Seven hoses and cables of a swinging dispensing arm end in a plug-in coupler, which has to ride on the arm's hub. This piece joins the two.
- Datum: the swing axis and the table top.
- Hub: a flat vertical face 22 mm behind the axis, 46 mm wide and from 98 to 164 high, with M6 threads 14 mm to either side at height 130, 12 mm deep. Its side plates begin 20 mm behind the axis and reach 31 mm to either side.
- Coupler: a flat front face from 34 to 96 mm to one side and from 128 to 150 high. Its upright edges are rounded by 4 mm. Its two M5 threads are 36 and 58 mm to that side, at height 139; a round socket, 30 mm across, with its middle 40 mm to that side and 16 mm behind the front face, surrounds the nearer one. It reaches 98 mm back.
- Load: 60 N from the lines in any direction, at the coupler's middle.
- Indoors, wiped with alcohol; 150 a year.

Both faces are flat and parallel, so a flat plate between them is enough and needs no bend. I cut it by laser from 6 mm 6061-T6, holes included, then tumble it to take off the edge and powder coat it.

The plate runs from behind the hub to 92 mm out, across most of the coupler's face. It is 34 mm high from end to end. The coupler's middle is 51 mm further out than the nearer hub screw and 52 mm behind the plate's own middle, so 60 N is worst when it pulls back and towards the hub at once. Its lever is then the root of 51² + 52², 73 mm: 60 x 73 = 4380 N mm. Across that screw's hole 27.4 mm of height is left, so the stress is 4380 / 164 = 27 MPa, and 6061-T6 yields at about 240. The plate is far from yielding, and 6 mm keeps it from shaking when the coupler is plugged.

Holes are 6.6 mm for the hub and 5.5 mm for the coupler. The nearer coupler screw's head, 8.5 mm across, clears the hub's side plate by 0.75 mm. No line is tied to the plate and the coupler's face ends at 128, so a slot for ties or a tab lower down would have no task. The lower edge runs straight at 118, which leaves 8.7 mm under the hub screws' holes.

The part in build123d (millimetres):

```python
"""Hose bracket."""

import math
from typing import NamedTuple
from build123d import *

CLEAR = {3: 3.4, 4: 4.5, 5: 5.5, 6: 6.6, 8: 9, 10: 11}
DRILL_POINT = 140
HUB_BACK = -22
HUB_W = 46
BRACKET_T, BRACKET_SCREW_Y, BRACKET_SCREW_Z = 6, 14, 130
COUPLER_SCREW_Y, COUPLER_BOTTOM, COUPLER_TOP = (36, 58), 128, 150
FORE = (-1, 0, 0)
AFT = (1, 0, 0)
SIDES = (-1, 1)


def outline(corners, plane=Plane.XY):
    """A face through corners (u, v) or (u, v, radius)."""
    face = Face(Wire.make_polygon([(c[0], c[1], 0) for c in corners]))
    for u, v, radius in (c for c in corners if len(c) == 3):
        face = face.fillet_2d(radius, [face.vertices().sort_by_distance((u, v, 0))[0]])
    return face.moved(plane.location)


def across(x):
    """The y-z plane at x."""
    return Plane.YZ.offset(x)


class Hole(NamedTuple):
    kind: str  # drill, flat, ream, bore or tap
    at: tuple
    way: tuple
    d: float
    depth: float
    through: bool = False
    lead: float = 0.3  # chamfer at the mouth
    pitch: float = 0
    core: float = 0  # depth of a flat-bottomed hole under a tap or a reamer

    @property
    def pilot(self):
        """Diameter and depth of the drilling that comes first."""
        if self.kind == "tap":
            return round((self.d - self.pitch) * 20) / 20, self.core or self.depth + 2 * self.pitch
        return (round(self.d - 0.2, 1), self.core or self.depth + 1) if self.kind == "ream" else (self.d, self.depth)

    def section(self):
        points = [(0, 0), (self.d / 2 + self.lead, 0), *([(self.d / 2, self.lead)] if self.lead else []), (self.d / 2, self.depth)]
        if self.through or self.kind in ("flat", "bore"):
            points.append((0, self.depth))
        else:
            d, depth = self.pilot
            points += [(d / 2, self.depth), (d / 2, depth)] if d != self.d else []
            points.append((0, depth + (0 if self.core else d / 2 / math.tan(math.radians(DRILL_POINT / 2)))))
        plane = Plane(self.at, z_dir=self.way)
        return outline(points, Plane(plane.origin, plane.x_dir, -plane.y_dir))

    def thread(self):
        return {"male": False, "d": self.d, "pitch": self.pitch, "from": self.at, "to": tuple(Vector(self.at) + Vector(self.way) * self.depth)}


def clear(at, way, screw, depth):
    return Hole("drill", at, way, CLEAR[screw], depth, True)


def drill(holes):
    for hole in holes:
        revolve(hole.section(), Axis(hole.at, hole.way), mode=Mode.SUBTRACT)


BRACKET = [(-HUB_W / 2, 118, 4), (92, 118, 8), (92, 152, 8), (-HUB_W / 2, 152, 4)]
BRACKET_SCREWS = [clear((HUB_BACK - BRACKET_T, s * BRACKET_SCREW_Y, BRACKET_SCREW_Z), AFT, 6, BRACKET_T)._replace(lead=0) for s in SIDES]
COUPLER_SCREWS = [clear((HUB_BACK, y, (COUPLER_BOTTOM + COUPLER_TOP) / 2), FORE, 5, BRACKET_T)._replace(lead=0) for y in COUPLER_SCREW_Y]

with BuildPart() as bracket:
    extrude(outline(BRACKET, across(HUB_BACK)), BRACKET_T, dir=FORE)
    drill(BRACKET_SCREWS + COUPLER_SCREWS)

result = bracket.part
```
